This is the sheet for a servo motor's rotor core, 76 mm long. A motor takes 152, which makes 1.82 million a year.

Sizes from the shaft axis, in mm. The shaft's seat is knurled and 40.04 across. Eight rows of magnets, 26 wide with flat backs, are glued round the core; their outer radius is 42 and they are 4.5 thick.

To stop cogging against the stator's 12 teeth, the core is split into four equal packs, turned by -5.625°, -1.875°, 1.875° and 5.625°. Four straight rods, 4 across, tie all packs together at radius 28, at 45° and every 90°. I want one sheet for all four packs, not four.

Peak torque is 50 Nm, speed 3,000 rpm, and the axis starts and stops all day, so keep the inertia down.

The rods stay straight while the packs turn, so each pack needs its holes at another angle to its magnets. Two sets are enough. One set of four lies 5.625 degrees past the rods' places and the other 1.875 degrees past, counted from the pole pattern, which repeats every 45 degrees. Turned over, the same sheet gives the two opposite angles. One progressive die thus makes all four packs, in 0.5 mm M400-50A.

The outside has eight flats 37.5 mm from the axis, which is 42 less the magnet's 4.5. Nibs 0.8 mm high stand at both ends of each flat, with 0.3 mm of play beside the magnet. They place it while the glue sets.

The 40 mm bore grips the knurl with 0.04 mm of interference. Eight holes of 9.5 mm at radius 27.5 save inertia. They lie under the middles of the magnets, where the flux parts to either side and the iron between is least needed. The rod holes are 4.1 mm.

The part in build123d (millimetres):

```python
"""Rotor lamination."""

import math
from build123d import *

SHEET = 0.5
TEETH = 12
CORE_SEAT_D = 40
POLES = 8
TILES = 4
MAGNET_W = 26
MAGNET_SEAT = 37.5
NIB_H = 0.8
SKEW = 360 / math.lcm(TEETH, POLES) / TILES  # each pack leads the last by a quarter of a cogging period, which takes cogging from 2 Nm to under 0.1
LIGHT_HOLE_D = 9.5
LIGHT_HOLE_R = 27.5
RODS = 4
ROD_R = 28
RIVET_HOLE = 4.1
PACK_ANGLES = [(k - (TILES - 1) / 2) * SKEW for k in range(TILES)]


def turned(point, degrees):
    c, s = math.cos(math.radians(degrees)), math.sin(math.radians(degrees))
    return (point[0] * c - point[1] * s, point[0] * s + point[1] * c, *point[2:])


def circle_of(radius, count, start=0):
    return [turned((radius, 0), start + 360 * k / count) for k in range(count)]


PACK_HOLES = [circle_of(ROD_R, RODS, 45 - PACK_ANGLES[0]), circle_of(ROD_R, RODS, -PACK_ANGLES[1])]  # two sets, either way up, give the four packs their skew
LIGHT_HOLES = circle_of(LIGHT_HOLE_R, POLES, 180 / POLES)
POLE_SIDE = [(MAGNET_SEAT, MAGNET_W / 2 + 0.3, 0.25), (MAGNET_SEAT + NIB_H, MAGNET_W / 2 + 0.3, 0.25)]
ROTOR_OUTLINE = [turned(p, (k + 0.5) * 360 / POLES) for k in range(POLES) for p in [(x, -y, r) for x, y, r in POLE_SIDE[::-1]] + POLE_SIDE]


def outline(corners, plane=Plane.XY):
    """A polygon with its corners rounded."""
    with BuildSketch() as sketch:
        Polygon(*[c[:2] for c in corners], align=None)
        for x, y, *radius in corners:
            if radius:
                fillet(sketch.vertices().sort_by_distance((x, y, 0))[0], radius[0])
    return plane * sketch.sketch


def discs(places, diameter, z=0):
    with BuildSketch(Plane.XY.offset(z)) as sketch:
        with Locations(*places):
            Circle(diameter / 2)
    return sketch.sketch


with BuildPart() as sheet:
    with BuildSketch():
        add(outline(ROTOR_OUTLINE))
        Circle(CORE_SEAT_D / 2, mode=Mode.SUBTRACT)
        add(discs(LIGHT_HOLES, LIGHT_HOLE_D), mode=Mode.SUBTRACT)
        add(discs(PACK_HOLES[0] + PACK_HOLES[1], RIVET_HOLE), mode=Mode.SUBTRACT)
    extrude(amount=SHEET)

result = sheet.part
```
